Each motor of a small quadcopter sits at the end of an arm, and crashes bend arms, so they are spares as well as structure. One design should serve all four corners. Datum: motor axis, with the body toward -x.

- Motor: 26 mm base on top, four M3 screws on a 16 mm circle at 45° to x. It draws cooling air through notches on ±x and ±y, and a key must reach the shaft's screw on the axis from below.
- Guard: a soft guard lies flat under the pad and wraps its nose with 0.1 mm of play. Its floor is open only at the four motor screws and on the axis.
- Body: two plates clamp the root with M3 screws at (-85.2, 6.5) and (-79.5, -0.3). The plates' edge is about 74 mm from the motor.
- A 5.7 mm screw head at (-91.4, -3.5) stays in place when the arm is pulled outward.
- The arm on the craft's other side, a mirror image, butts against this one's inner end along the line from (-100, 11.3) to (-107.5, -0.2).
- Three 1.8 mm leads lie along the top, under ties at x = -27, -47 and -61.
- Load: 15 N up in flight; 100 N up in a hard landing, without lasting bend.
- 12,000 a year; low mass.

Bending from the 100 N blow sizes this part. It is routed from 5 mm 7075-T6 plate, 11 mm wide, with a rounded pad under the motor. Three slots 5 mm wide take out metal along the middle, where the leads cover them, and solid webs remain under the ties. At the inner end of the last slot, 56.5 mm from the motor, the stress is 100 × 56.5 / (6 × 5² / 6) = 226 MPa, under half the alloy's yield. In 4 mm plate it would be 353 MPa. The root is estimated at 290 MPa, still to be tested.

Toward the body the arm widens round its two screws. Their holes are 3.05 mm, so the screws locate it. The root is cut back beside the fixed screw head, parallel to the arm, so it can slide straight out.

Three round vents and the first slot lie under the motor's four notches. The guard's floor closes them there, so they only save weight, and the motor draws its air through the notches' open outer ends. The pad is symmetrical and the section plain, so the arm also works turned over, which gives the opposite hand.

The part in build123d (millimetres):

```python
"""Arm."""

import math
from build123d import *

SIDES = (-1, 1)
MOTOR_X, MOTOR_Y = 90, 68
ARM_ANGLE, ARM_W, ARM_T = 33, 11, 5
ROOT_POST = (15, 27)  # the arm's first root screw, from the craft's centre
ROOT_NUT = (23.5, 24.5)  # its second, likewise
M3_HOLE = 3.2
ROOT_HOLE = 3.05  # the arm fits closely on the screws, which place it as dowels do
ARM_PAD_R, ARM_NOSE, ARM_NOSE_R = 12, 6, 9  # under the motor
SHAFT_HOLE = 6.5  # room under the shaft's screw
ARM_SLOT_W, ARM_SLOTS = 5, [(7.5, 25), (29, 45), (49, 59)]  # from the motor; webs stay under the ties
ARM_VENTS = [(0, -8, 5), (0, 8, 5), (9, 0, 7)]  # place and diameter
ARM_ROOT = [(0.02, 23, 1), (0.02, 9.3, 1), (16.4, 19.9, 3.2), (20.8, 13.2, 1)]
ARM_ROOT_WINDOW = [(2.5, 14, 1.6), (12, 20.6, 1.6), (9.5, 27.3, 1.6), (2.5, 21.8, 1.6)]
MOTOR_HOLES = 16  # standard pattern, M3, across opposite holes


def square(side, y=0):
    return [(i * side / 2, y + j * side / 2) for j in SIDES for i in SIDES]


MOTOR_SCREWS = square(MOTOR_HOLES / math.sqrt(2))


def outline(corners):
    """A face inside corners (x, y, radius)."""
    with BuildSketch() as face:
        with BuildLine():
            FilletPolyline([c[:2] for c in corners], radius=[c[2] for c in corners], close=True)
        make_face()
    flat = face.face()
    return flat if flat.normal_at().Z > 0 else -flat


def on_arm(x, y):
    """A place of the frame's rear left quarter, measured along and across the arm from its motor."""
    spot = Vector(x - MOTOR_X, y - MOTOR_Y).rotate(Axis.Z, -ARM_ANGLE)
    return spot.X, spot.Y


def arm_pad(more=0):
    """The arm's end under the motor: a disc drawn out to a nose."""
    big, small = ARM_PAD_R + more, ARM_NOSE_R + more
    along = (ARM_PAD_R - ARM_NOSE_R) / ARM_NOSE
    across = math.sqrt(1 - along**2)
    wide = [(big * along, i * big * across) for i in SIDES]
    narrow = [(ARM_NOSE + small * along, i * small * across) for i in SIDES]
    with BuildSketch() as pad:
        with BuildLine():
            ThreePointArc(wide[1], (-big, 0), wide[0])
            Line(wide[0], narrow[0])
            ThreePointArc(narrow[0], (ARM_NOSE + small, 0), narrow[1])
            Line(narrow[1], wide[1])
        make_face()
    return pad.face()


edge = ARM_W / 2
root = [(*on_arm(x, y), r) for x, y, r in ARM_ROOT]
corners = [(0, -edge, 1), (0, edge, 1), (-73, edge, 8), (*on_arm(12, 32.5), 5), *root, (-76, -edge, 14)]
with BuildPart() as arm:
    with BuildSketch() as plan:
        add(outline(corners))
        add(arm_pad())
        fillet([v for v in plan.vertices() if abs(abs(v.Y) - edge) < 0.01 and -ARM_PAD_R < v.X < 0], 22)
        add(outline([(*on_arm(x, y), r) for x, y, r in ARM_ROOT_WINDOW]), mode=Mode.SUBTRACT)
        for near, far in ARM_SLOTS:
            with Locations((-(near + far) / 2, 0)):
                SlotOverall(far - near, ARM_SLOT_W, mode=Mode.SUBTRACT)
    extrude(amount=ARM_T / 2, both=True)
    with Locations(*MOTOR_SCREWS):
        Hole(M3_HOLE / 2)
    with Locations(on_arm(*ROOT_POST), on_arm(*ROOT_NUT)):
        Hole(ROOT_HOLE / 2)
    for x, y, d in [(0, 0, SHAFT_HOLE), *ARM_VENTS]:
        with Locations((x, y)):
            Hole(d / 2)

result = arm.part
```
